When an outdoor cabinet door stands open in the wind, a bent rod of 10 mm diameter holds it, and the rod's upright leg needs a pivot on the sill behind the door. Measured from the shut door's front face, the pivot's axis lies 52 mm back on a level tread that is flat from 31 to 70 mm; the rod's foot stands on this tread, and its bend begins 27 mm higher. A plate on the shut door reaches back to 40.75 mm, between 20 and 25 mm above the tread, and must pass in front; the rod turns as the door swings and can be lifted out, and 600 pivots are needed a year.

A plain drilled ring is enough here, turned from mild steel bar and welded to the tread.

The outside is 20 mm. Its front then stands 52 - 10 = 42 mm behind the door's face, 1.25 mm clear of the plate on the shut door. A 24 mm ring would reach 40 mm and strike that plate. At the back it ends 8 mm before the edge of the tread, which leaves room for the weld.

The bore is 10.3 mm, so the 10 mm rod turns freely with little tilt. It goes right through, because the rod's foot rests on the tread itself. The ring is 25 mm high: it guides the leg over two and a half diameters and stops 2 mm below the start of the rod's bend. The bore's edges are broken by 0.5 mm, so the rod finds its way in.

CAD program (build123d, mm):

```python
"""Stay socket."""

from build123d import *

EDGE = 0.5
STAY_SOCKET = (20, 10.3, 25)  # outside, bore, height


def turned(*profile, spots=(Location(),), mode=Mode.ADD):
    """Revolves a profile of (diameter, z), closed along the axis, at each spot."""
    corners = [(0, profile[0][1]), *[(d / 2, z) for d, z in profile], *([(0, profile[-1][1])] if profile[-1][0] else [])]
    with BuildPart() as body:
        with BuildSketch(Plane.XZ):
            Polygon(*corners, align=None)
        revolve()
    with Locations(*spots):
        add(body.part, mode=mode)


def chamfered(d, start, end, edge=EDGE):
    """The profile of a round with both edges broken; a negative edge gives a hole's."""
    return [(d - 2 * edge, start), (d, start + abs(edge)), (d, end - abs(edge)), (d - 2 * edge, end)]


def make_boss(outer, bore, length, edge=EDGE):
    """Turned, and drilled or tapped through."""
    with BuildPart() as boss:
        turned(*chamfered(outer, 0, length, edge))
        turned(*chamfered(bore, 0, length, -edge), mode=Mode.SUBTRACT)
    return boss.part


result = make_boss(*STAY_SOCKET)
```
